Needed: the block that holds one end of a fixed toothed belt and lets us set its tension.

The belt is T5, 16 mm wide, with a back 1 mm thick. Its back lies on your block and its teeth face away. A clamp plate, 40 × 34 × 4 mm, presses on the teeth; it has eight tooth grooves and four holes for M4 screws on a 24 mm square.

The block stands outside a 10 mm end plate, with 25 mm between them for adjustment. An M8 stud joins the two through a hole in the plate. The hole's axis is parallel to the belt, on its centreline, and 9 mm behind the belt's back. Nuts on the stud push the block outwards.

Tension is 200 N, and the drive adds up to 150 N. A cover lies 19 mm from the belt's centreline on one edge. 400 a year.

The block takes 350 N from the belt and passes it to one stud. I mill it from 6061-T6 in two set-ups and tap the stud's hole in a jig.

Its face matches the clamp plate, 40 × 34 mm, so all eight grooves press on supported belt. Half of 34 is 17 mm, which stays 2 mm clear of the cover. A channel 16.2 mm wide and 1 mm deep takes the belt's back. It keeps the belt straight, and the clamp plate comes down on the lands beside it.

The four M4 threads go right through and lie outside the channel. Below the channel the block is 18 mm thick, which puts the stud's axis at its middle, 9 mm from the belt.

The M8 thread is 18 mm deep. The stud screws in 15 mm, nearly two diameters, as suits aluminium. It passes between the clamp screws with 6 mm of metal on each side.

CAD program (build123d, mm):

```python
"""Belt anchor."""

import math
from functools import cache
from typing import NamedTuple
from build123d import *

RIGHT, BACK, UP = Vector(1, 0, 0), Vector(0, 1, 0), Vector(0, 0, 1)
LEFT = -RIGHT
DOWN = -UP
BRIDGE_Y, CARRIAGE_X, RAM_Z = 828, 695, 1554
RAM_Y = -300
TABLE_X = (0, 1189)
SHEET = 1.5
PINION_R = 15.5
BELT_W = 16
BELT_BACK = 1
BELT_Z = -47
LOOP_ROLLER_D = 30
LOOP_ROLLER_AT = (30, -16)
CLAMP = (40, 34)
CLAMP_T = 4
CLAMP_HOLES = 12
Y_PULLEY_Z = 735
POST_L = 72
Y_CARRIER_X = TABLE_X[1] + POST_L
Y_BELT_X, Y_BELT_TOP = Y_CARRIER_X + BELT_Z, Y_PULLEY_Z + PINION_R + BELT_BACK
FOOT_MID = -181.5
LEFT_X = (0, 96)
RIGHT_X = (1080, 1244)
LEFT_FACE, RIGHT_FACE = LEFT_X[1] - 2 * SHEET, RIGHT_X[0] + 2 * SHEET  # the columns' inner faces
END_PLATE_T = 10
END_PLATE_X = (LEFT_FACE - END_PLATE_T / 2, RIGHT_FACE + END_PLATE_T / 2)
ANCHOR_T = 18
ANCHOR_GAP = 25
ANCHOR_STUD_D = 8
ANCHOR_STUD_IN = 15
RAM_L = 970
RAM_LUG_H = 40
CARRIAGE_Z = (1706, 1975)
X_PULLEY = (-38, -62)
X_BELT_Y, X_BELT_Z = X_PULLEY[1] - LOOP_ROLLER_AT[1] + LOOP_ROLLER_D / 2, CARRIAGE_Z[1] + BELT_Z
MAST_Y = -203
PITCH = {2.9: 1.3, 3: 0.5, 4: 0.7, 5: 0.8, 6: 1.0, 8: 1.25, 12: 1.75, 16: 2.0}
CAP = "ISO4762"


def mid(ends):
    return (ends[0] + ends[1]) / 2


def span(ends):
    return ends[1] - ends[0]


def about(centre, size):
    return centre - size / 2, centre + size / 2


def corners(width, depth, centre=(0, 0)):
    return [(x, y) for x in about(centre[0], width) for y in about(centre[1], depth)]


def frame(origin, up=UP, along=None):
    return Location(Plane(origin, x_dir=along, z_dir=up))


class Seat(NamedTuple):
    """A place on one of the moving bodies."""
    body: str
    place: Location

    def at(self, origin=(0, 0, 0), up=UP, along=None, body=None):
        return Seat(body or self.body, self.place * frame(origin, up, along))

    def by(self, place, body=None):
        return Seat(body or self.body, self.place * place)

    def point(self, p=(0, 0, 0)):
        return [round(v, 4) for v in (self.place * Pos(*p)).position]

    def way(self, v=UP):
        return [round(b - a, 4) for a, b in zip(self.point(), self.point(v))]


class Screws(NamedTuple):
    """A row of like screws: their heads bear at seats, and they clamp grip in the direction way."""
    name: str
    kind: str
    d: float
    length: float
    grip: float
    way: Vector
    seats: list
    on: list


MACHINE = Seat("frame", Rot(0, 0, 90))
BRIDGE = MACHINE.at((0, BRIDGE_Y, 0), body="bridge")
CARRIAGE = BRIDGE.at((CARRIAGE_X, 0, 0), body="carriage")
QUILL = CARRIAGE.at((0, RAM_Y, RAM_Z), body="ram")
YOKE = frame((Y_BELT_X, FOOT_MID, Y_BELT_TOP), DOWN, BACK)
ANCHOR_OUT = END_PLATE_T / 2 + ANCHOR_GAP + CLAMP[0] / 2
ANCHORS = [frame((x + side * ANCHOR_OUT, X_BELT_Y, X_BELT_Z), BACK, LEFT * side) for x, side in zip(END_PLATE_X, (-1, 1))]
RAM_LUG = frame((-PINION_R - BELT_BACK, MAST_Y + BELT_Z - RAM_Y, RAM_L + RAM_LUG_H / 2), RIGHT, UP)
CLAMP_SEATS = corners(2 * CLAMP_HOLES, 2 * CLAMP_HOLES)
CLAMP_SCREWS = Screws("Clamp screw", CAP, 4, 12, BELT_BACK + CLAMP_T, DOWN, [(*p, BELT_BACK + CLAMP_T) for p in CLAMP_SEATS],
                      [BRIDGE.by(YOKE), QUILL.by(RAM_LUG), *map(BRIDGE.by, ANCHORS)])


def block(x, y, z, mode=Mode.ADD):
    with Locations((mid(x), mid(y), mid(z))):
        Box(abs(span(x)), abs(span(y)), abs(span(z)), mode=mode)


def rod(d, starts, way, length, mode=Mode.ADD):
    with Locations(*[frame(p, way) for p in starts]):
        Cylinder(d / 2, length, align=(Align.CENTER, Align.CENTER, Align.MIN), mode=mode)


def bore(d, starts, way, depth):
    rod(d, starts, way, depth, Mode.SUBTRACT)


def tapped(d, starts, way, depth):
    """A blind thread, with its drilled run-out."""
    bore(d, starts, way, depth)
    bore(round(d - PITCH[d] + 0.01, 1), starts, way, depth + math.ceil(2 * PITCH[d]))


@cache
def make_belt_anchor():
    """Stands on a stud through the end plate: the outer nut pushes it out and tensions the belt to 200 N, the inner nut locks it."""
    with BuildPart() as anchor:
        block(about(0, CLAMP[0]), about(0, CLAMP[1]), (-ANCHOR_T, BELT_BACK))
        block(about(0, CLAMP[0]), about(0, BELT_W + 0.2), (0, BELT_BACK), Mode.SUBTRACT)
        bore(CLAMP_SCREWS.d, [(*p, BELT_BACK) for p in CLAMP_SEATS], DOWN, ANCHOR_T + BELT_BACK)
        tapped(ANCHOR_STUD_D, [(CLAMP[0] / 2, 0, -ANCHOR_T / 2)], LEFT, ANCHOR_STUD_IN + 3)
    return anchor.part


result = make_belt_anchor()
```
